Job: carry the hand's force from the grip of a winch to its shaft. Datum is the shaft's axis and the arm's underside there.

The shaft is 14.8 mm round with two flats 10 mm apart, parallel to the arm's length. An M10 nut, 16 mm across flats, clamps on a top face 5 mm above the datum. A saddle holds the arm's edges between lips 24.25 mm apart, 16 mm each way from the axis.

The grip's axis is parallel to the shaft, 185 mm out. Its M10 spindle has a 13 mm shoulder that seats 28 mm above the datum, with a nut below. The end of a fixed 6 mm bolt, 39.7 mm from the shaft's axis, stands 4.1 mm above the datum, and the arm must pass over it.

The hand pulls 250 N in any direction across the grip, 51 mm above the spindle's seat. The tip may sweep 220 mm. Used outdoors. 50,000 a year.

The saddle's lips and the 5 mm clamping height point to a flat bar, so the arm is a 24 × 5 mm strip of S355. A progressive die pierces, notches and bends it, and it is zinc plated.

At the shaft, 250 N × 185 mm bends it with 46 N m. Across the keyed hole that is 104 MPa. The grip's height also twists it with 19 N m, or 110 MPa in shear on the full section beside the nut. Together they make about 220 MPa, against a yield of 355.

A straight arm would strike the bolt's end. Two opposite 45° bends lift the outer part by 23 mm to the grip's seat. They start close to the shaft, just outside the saddle, so the arm passes at least 4 mm above the bolt. The inside radius is 10 mm, twice the thickness.

The arm runs 19 mm behind the shaft, so the saddle has edges to hold there too, and 14 mm past the grip. The spindle's hole is 10.2 mm. The tip sweeps 199 mm.

The part in FreeCAD (millimetres):

```python
"""Crank arm."""

import math
import FreeCAD as App
import Part
from FreeCAD import Vector

KEY_D = 14.8
KEY_AF = 10
KEY_PLAY = 0.15
ARM_W, ARM_T, CRANK_R, ARM_HEEL, ARM_TOE, ARM_END_R = 24, 5, 185, 19, 14, 18
ARM_KNEE, ARM_RISE, ARM_ANGLE, ARM_R, ARM_HOLE = 25, 23, 45, 10, 10.2


def double_d(depth):
    """A round hole with two flats along x, for the shaft's keyed end."""
    across = KEY_AF + KEY_PLAY
    flats = Part.makeBox(2 * KEY_D, across, 4 * depth, Vector(-KEY_D, -across / 2, -2 * depth))
    return Part.makeCylinder((KEY_D + KEY_PLAY) / 2, 2 * depth, Vector(0, 0, -depth)).common(flats)


def joggle(start, knee, end, rise, angle, radius, thick, width):
    """A strip with two opposite bends; knee is where its middle line turns."""
    run = rise / math.tan(math.radians(angle))
    shift = thick / 2 * math.tan(math.radians(angle / 2))
    low_1, low_2 = (knee + shift, 0), (knee + run + shift, rise)
    top_1, top_2 = (knee - shift, thick), (knee + run - shift, rise + thick)
    outline = [(start, 0), low_1, low_2, (end, rise), (end, rise + thick), top_2, top_1, (start, thick)]
    points = [Vector(x, -width, z) for x, z in outline]
    strip = Part.Face(Part.makePolygon(points + points[:1])).extrude(Vector(0, 2 * width, 0))
    # inside of each bend at radius, outside at radius + thick
    for (x, z), r in ((top_1, radius), (low_1, radius + thick), (low_2, radius), (top_2, radius + thick)):
        corner = Vector(x, 0, z)
        edge = min(strip.Edges, key=lambda e: e.CenterOfMass.distanceToPoint(corner))
        strip = strip.makeFillet(r, [edge])
    return strip


def arm_plan(height):
    sag = ARM_END_R - math.sqrt(ARM_END_R**2 - ARM_W**2 / 4)
    heel_x, toe_x = sag - ARM_HEEL, CRANK_R + ARM_TOE - sag
    heel_1, heel_2 = Vector(heel_x, ARM_W / 2, -height), Vector(heel_x, -ARM_W / 2, -height)
    toe_1, toe_2 = Vector(toe_x, -ARM_W / 2, -height), Vector(toe_x, ARM_W / 2, -height)
    outline = Part.Wire([
        Part.Arc(heel_1, Vector(-ARM_HEEL, 0, -height), heel_2).toShape(),
        Part.LineSegment(heel_2, toe_1).toShape(),
        Part.Arc(toe_1, Vector(CRANK_R + ARM_TOE, 0, -height), toe_2).toShape(),
        Part.LineSegment(toe_2, heel_1).toShape(),
    ])
    plan = Part.Face(outline).extrude(Vector(0, 0, 2 * height))
    return plan.cut(Part.makeCylinder(ARM_HOLE / 2, 2 * height, Vector(CRANK_R, 0, -height)))


# the strip runs past both ends, which the plan then rounds off
arm = (
    joggle(-ARM_HEEL - ARM_T, ARM_KNEE, CRANK_R + ARM_TOE + ARM_T, ARM_RISE, ARM_ANGLE, ARM_R, ARM_T, ARM_W)
    .common(arm_plan(2 * ARM_RISE))
    .cut(double_d(2 * ARM_T))
    .removeSplitter()
)

result = arm
Part.show(result)
```
